Two lifting beams enter a pallet on either side of its middle runner. Near both ends of each beam, a guide must steer the runner to the middle at creep speed, from either direction.

Measure x from the beam's upright wall toward the runner, y from the guide's middle, z from the flange's underside.
- The beam is 2.66 mm steel. Its flange reaches to x = 22.5 and ends at y = 60. The fold between wall and flange leaves a 3.2 mm radius in the corner where the guide stands, which the ramps' lower ends must clear.
- A centred runner has its face at x = 25. It should be held within 3 mm of that.
- While the robot drives in, the runner's lower edge is at z = 18; once the pallet is lifted, at 7.5.
- A screw in the flange, at x = 12.5, y = 0, must stay reachable from above.
- Splinters, nails and damp, -25 to +40 °C.
- 1,200 a year.

Steering from both directions calls for a ramp at each end and a short level crest between. One strip of 1.9 mm S235 gives all three, laser cut and folded twice.

The crest's face is at x = 22.5, flush with the flange's edge, and leaves the runner 2.5 mm of play. It is 27 mm high, so it overlaps the runner by 9 mm during entry and by more once the pallet is lifted.

The ramps fold back by 23° until they meet the beam's wall. They cover the whole gap, so the runner has no square edge to catch on. Each ends about 59 mm from the middle, just inside the flange's end.

The ramps' upper edges climb from the crest to 61 mm at the wall, which gives over 50 mm for a weld there. A solid block would bury the flange's screw. The folded wedge is open on top, and a driver passes down between crest and wall. Powder coat follows once it is welded on.

The part in build123d (millimetres):

```python
"""Beam guide. A wedge on the inner flange, with a ramp fore and aft, that steers the pallet's middle block; x from the beam's wall."""

import math
from build123d import *

G14 = 1.9
G12 = 2.66
G11 = 3.04
G10 = 3.42
PLATE = 4.76
LUG = 6.35
BEND = {G14: 2, G12: 3.2, G11: 3.2, G10: 3.5, PLATE: 5, LUG: 8.6}
BEAM_FLANGE = 22.5
GUIDE_H = (27, 61)
GUIDE_HALF, GUIDE_RAMP = 9, 23
SIDES = (-1, 1)


def sin(degrees):
    return math.sin(math.radians(degrees))


def cos(degrees):
    return math.cos(math.radians(degrees))


def tan(degrees):
    return math.tan(math.radians(degrees))


def upward(face):
    return face if face.normal_at().Z > 0 else -face


def outline(*points):
    """A flat face through (x, y) corners; a third number rounds that corner."""
    spots, corners = [Vector(p[0], p[1]) for p in points], []
    for k, (point, here) in enumerate(zip(points, spots)):
        if len(point) < 3 or not point[2]:
            corners.append((here, None, here))
            continue
        back, on = (spots[k - 1] - here).normalized(), (spots[(k + 1) % len(spots)] - here).normalized()
        half = back.get_angle(on) / 2
        reach = point[2] / tan(half)
        corners.append((here + back * reach, here + (back + on).normalized() * (point[2] / sin(half) - point[2]), here + on * reach))
    edges = []
    for (start, middle, end), (after, _, _) in zip(corners, corners[1:] + corners[:1]):
        if middle is not None:
            edges.append(Edge.make_three_point_arc(start, middle, end))
        if (after - end).length > 1e-6:
            edges.append(Edge.make_line(end, after))
    return upward(Face(Wire(edges)))


def rect(x0, x1, y0, y1, r=0):
    return outline((x0, y0, r), (x1, y0, r), (x1, y1, r), (x0, y1, r))


def prism(face, low, high, plane=Plane.XY, mode=Mode.ADD):
    """Extrudes a face, drawn on a plane, between two offsets from it."""
    extrude(plane.offset(low) * face, amount=high - low, dir=plane.z_dir, mode=mode)


def edge_bend(plane, start, end, angle, t):
    """Bends the sheet on a plane along an edge, leaving to its left; up is positive. Gives the plane of the flange: x along the edge, y away from it."""
    a, b = plane.from_local_coords(start), plane.from_local_coords(end)
    along, up = (b - a).normalized(), plane.z_dir
    axis = Axis(a + up * (t + BEND[t] if angle > 0 else -BEND[t]), along if angle > 0 else -along)
    revolve(Face(Wire.make_polygon([a, b, b + up * t, a + up * t])), axis, abs(angle))
    return Plane(axis.position + (a - axis.position).rotate(Axis((0, 0, 0), axis.direction), abs(angle)), along, up.rotate(Axis((0, 0, 0), axis.direction), abs(angle)))


t, (knee, top) = G14, GUIDE_H
crest = Plane.YZ.offset(BEAM_FLANGE - t)
run = (BEAM_FLANGE - t - BEND[t] * (1 - cos(GUIDE_RAMP))) / sin(GUIDE_RAMP)
with BuildPart() as piece:
    prism(rect(-GUIDE_HALF, GUIDE_HALF, G12, knee), 0, t, crest)
    for e in SIDES:
        ramp = edge_bend(crest, *((e * GUIDE_HALF, knee), (e * GUIDE_HALF, G12))[::e], -GUIDE_RAMP, t)
        u = lambda z: knee - z if e > 0 else z - G12
        prism(outline((u(knee), 0), (u(G12), 0), (u(G12), run - 10), (u(G12 + 4), run), (u(top), run)), 0, t, ramp)

result = piece.part
```
